Grippers are screwed to this last piece of a robot arm and changed often. It joins them to the output of the wrist's final reducer. Heights are from the tool's face, back toward the arm.

- Tool side: four M5 on a 31.5 mm circle at 45°, a 5 H7 pin hole on the same circle at 0°, and a 20 H7 centre bore 6 mm deep.
- Reducer: output disc 48 mm across with its face at 9 mm, and eight M3 threads on a 41 mm circle, the first at 22.5°. Its fixed body, 58 mm across, starts at 12 mm and must not be touched.
- No screw head may stand above the tool's face.
- Zeroing: a 5 mm key lies against the rim at 180°, 31.7 mm from the axis.
- Load: 5 kg tool, 18 N m peak about the axis.
- Oil mist and handling; 300 a year.

Frequent tool changes wear threads and scratch paint, so I use bare stainless 303, which also turns well. The flange is a disc 68 mm across and 16 thick, turned, then drilled, tapped, reamed and milled for the key.

The web between tool and reducer is 9 mm, so the M5 threads run through nearly two diameters. Behind it a 48 H7 recess, 2 mm deep, centres the flange on the output disc. A 59 mm bore then surrounds the reducer's fixed body with 0.5 mm of air all round.

Eight M3 screws come from the tool's face, sunk 4 mm so their heads lie below it. With about 2 kN each they hold 8 × 2,000 × 0.15 × 0.0205 = 49 N m by friction, against 18. Turned by 22.5° from the tool's holes, their counterbores keep 2.9 mm of metal to the M5 threads and the pin.

A 5 mm slot across the rim, with its floor at 31.7 mm, takes the zeroing key.

The part in build123d (millimetres):

```python
"""Tool flange. Its end toward the arm lies at z = 0 and the tool's face at z = 16, so a height in the brief is 16 - z."""

import math
from collections import namedtuple
from build123d import *

REAR = Vector(1, 0, 0)
UP = Vector(0, 0, 1)
FRONT = -REAR
Ring = namedtuple("Ring", "count m circle start", defaults=[0])
Turned = namedtuple("Turned", "outer inner edge", defaults=[(), 0.4])  # steps of (diameter, length) from z = 0
Cup = namedtuple("Cup", "flange_d flange body_d length out_d out mesh_d flange_bolts out_bolts pilot_d centre_d bore hub_span o_ring")
Cut = namedtuple("Cut", "kind points way size depth")
LEAD_IN = 0.5
DRILL_POINT = 140
ZERO_KEY = 5
PITCH = {3: 0.5, 4: 0.7, 5: 0.8, 6: 1, 8: 1.25, 10: 1.5}
CLEAR = {3: 3.4, 4: 4.5, 5: 5.5, 6: 6.6, 8: 9, 10: 11}
COUNTERBORE = {3: 6.2, 4: 7.8, 5: 9.2, 6: 11, 8: 14.5, 10: 18}
J6_KEY_FLOOR = 31.7
ISO_BOLTS, ISO_PIN, ISO_BORE = Ring(4, 5, 31.5, 45), 5, 20  # holes and H7 bore of ISO 9409-1-31.5-4-M5; tools centre in the bore of the plain disc
J6_GEAR = Cup(84, 7, 58, 31, 48, 10, 34, Ring(4, 4, 72, 45), Ring(8, 3, 41, 22.5), 38, 0, 6, (0, 7), 44)
TOOL_FLANGE = Turned(((68, 16),), ((59, 5), (J6_GEAR.out_d, 2), (12, 3), (ISO_BORE, 6)), 0.6)


def frame(origin, way=UP, across=None):
    """A plane that faces way."""
    return Plane(Vector(origin), x_dir=across or (REAR if abs(way.X) < 1e-6 else UP.cross(way) * math.copysign(1, way.X)), z_dir=way)


def at(origin, way=UP, across=None):
    return frame(origin, way, across).location


def spots(pairs, origin=(0, 0, 0), way=UP, across=None):
    return [frame(origin, way, across).from_local_coords((u, v, 0)) for u, v in pairs]


def polar(radius, degrees):
    return radius * math.cos(math.radians(degrees)), radius * math.sin(math.radians(degrees))


def ring(bolts, origin=(0, 0, 0), way=UP):
    return spots([polar(bolts.circle / 2, bolts.start + 360 * k / bolts.count) for k in range(bolts.count)], origin, way)


def shifted(points, by):
    return [p + by for p in points]


def length_of(shape):
    return sum(length for _, length in shape.outer)


def feature(kind, points, way, size, depth):
    return Cut(kind, [Vector(p) for p in (points if isinstance(points, list) else [points])], way, size, depth)


def bored(points, way, d, depth):
    return feature("bore", points, way, d, depth)


def pocketed(point, way, size, height):
    """A pocket (width, length, corner radius) whose floor lies at the point."""
    return feature("pocket", Vector(point) + way * height, way, size, height)


def zero_keyway(point, way, size, height):
    return pocketed(point, way, (*size, min(size) / 2 - 0.1), height)


def drilled(points, way, d, depth):
    return feature("drill", points, way, d, depth)


def reamed(points, way, d, depth):
    return feature("ream", points, way, d, depth)


def tapped(points, way, m, depth):
    return feature("tap", points, way, m, depth)


def counterbored(points, way, m, sink, depth):
    return [bored(points, way, COUNTERBORE[m], sink), drilled(shifted(points, way * -sink), way, CLEAR[m], depth - sink + 0.5)]


def pilot_hole(cut):
    """Diameter and full depth of the drill for a hole."""
    if cut.kind == "tap":
        return round(cut.size - PITCH[cut.size], 1), cut.depth + 3 * PITCH[cut.size]
    return (cut.size - 0.2, cut.depth + 1) if cut.kind == "ream" else (cut.size, cut.depth)


def drill_tip(d):
    return d / 2 / math.tan(math.radians(DRILL_POINT / 2))


def revolved(points, edge=0):
    """A solid round z from a half section of (radius, z); edge rounds its corners."""
    with BuildPart() as solid:
        with BuildSketch(Plane.XZ) as section:
            with BuildLine():
                Polyline(*dict.fromkeys(points), close=True)
            make_face()
            if edge:
                fillet([corner for corner in section.vertices() if corner.X > edge], edge)
        revolve(axis=Axis.Z)
    return solid.part


def chips(cut):
    """What a feature takes away."""
    plane = frame(cut.points[0], cut.way)
    if cut.kind in ("face", "pocket", "groove"):
        with BuildPart() as waste:
            with BuildSketch(plane):
                if cut.kind == "face":
                    Rectangle(1200, 1200)
                elif cut.kind == "pocket":
                    RectangleRounded(*cut.size)
                else:
                    add(sector(*cut.size))
            extrude(amount=-cut.depth or 30, dir=cut.way)
        return [waste.part]
    if cut.kind == "slot":
        (width, slope), (start, end) = cut.size, (plane.to_local_coords(p) for p in cut.points)
        with BuildPart() as waste:
            with BuildSketch(plane):
                SlotCenterPoint((start + end) / 2, end, width)
            extrude(amount=-cut.depth, taper=slope)
        return [waste.part]
    r = cut.size / 2
    section = [(0, 0), (r, 0), (r, -cut.depth)]
    if cut.kind in ("fit", "ream", "lead"):
        section[1:2] = [(r + LEAD_IN, 0), (r, -LEAD_IN)]
    if cut.kind in ("bore", "fit", "lead"):
        section.append((0, -cut.depth))
    else:
        d, depth = pilot_hole(cut)
        section += [(d / 2, -cut.depth), (d / 2, -depth)] * (cut.kind != "drill") + [(0, -depth - drill_tip(d))]
    hole = revolved(section)
    return [at(p, cut.way) * hole for p in cut.points]


def machine(cuts):
    """Cuts the features from the part that is being built."""
    for cut in cuts:
        add(chips(cut), mode=Mode.SUBTRACT)


def sector(radius, width, start, end, corner, heel=None):
    """A piece of a ring between two angles, with round corners; heel is another radius for the outer two."""
    with BuildSketch() as outline:
        with BuildLine():
            outer = CenterArc((0, 0), radius + width / 2, start, end - start)
            inner = CenterArc((0, 0), radius - width / 2, start, end - start)
            Line(outer @ 1, inner @ 1)
            Line(inner @ 0, outer @ 0)
        make_face()
        if heel:
            fillet(outline.vertices().sort_by_distance((0, 0, 0))[2:], heel)
        fillet(outline.vertices().sort_by_distance((0, 0, 0))[:2] if heel else outline.vertices(), corner)
    return outline.sketch


def stepped(steps, edge, inside=False):
    """The (radius, z) corners along stepped diameters, with every standing edge chamfered."""
    sign, z, points = -1 if inside else 1, 0, []
    for k, (d, length) in enumerate(steps):
        for other, end, way in ((k - 1, z, 1), (k + 1, z + length, -1)):
            proud = not 0 <= other < len(steps) or sign * (d - steps[other][0]) > 2 * edge
            points += [(d / 2 - sign * edge, end), (d / 2, end + way * edge)][::way] if proud else [(d / 2, end)]
        z += length
    return points


def turned(shape):
    bore = stepped(shape.inner, shape.edge, inside=True) or [(0, 0), (0, length_of(shape))]
    return revolved(stepped(shape.outer, shape.edge) + bore[::-1])


FLANGE_TOP, FLANGE_WEB, FLANGE_SINK = length_of(TOOL_FLANGE), 9, 4
TOOL_FLANGE_CUTS = [
    *counterbored(ring(J6_GEAR.out_bolts, (0, 0, FLANGE_TOP)), UP, J6_GEAR.out_bolts.m, FLANGE_SINK, FLANGE_WEB),
    tapped(ring(ISO_BOLTS, (0, 0, FLANGE_TOP)), UP, ISO_BOLTS.m, FLANGE_WEB + 2),
    reamed((ISO_BOLTS.circle / 2, 0, FLANGE_TOP), UP, ISO_PIN, FLANGE_WEB + 1),
    zero_keyway((-J6_KEY_FLOOR, 0, FLANGE_TOP / 2), FRONT, (ZERO_KEY, 24), 2.5),
]

with BuildPart() as flange:
    add(turned(TOOL_FLANGE))
    machine(TOOL_FLANGE_CUTS)

result = flange.part
```
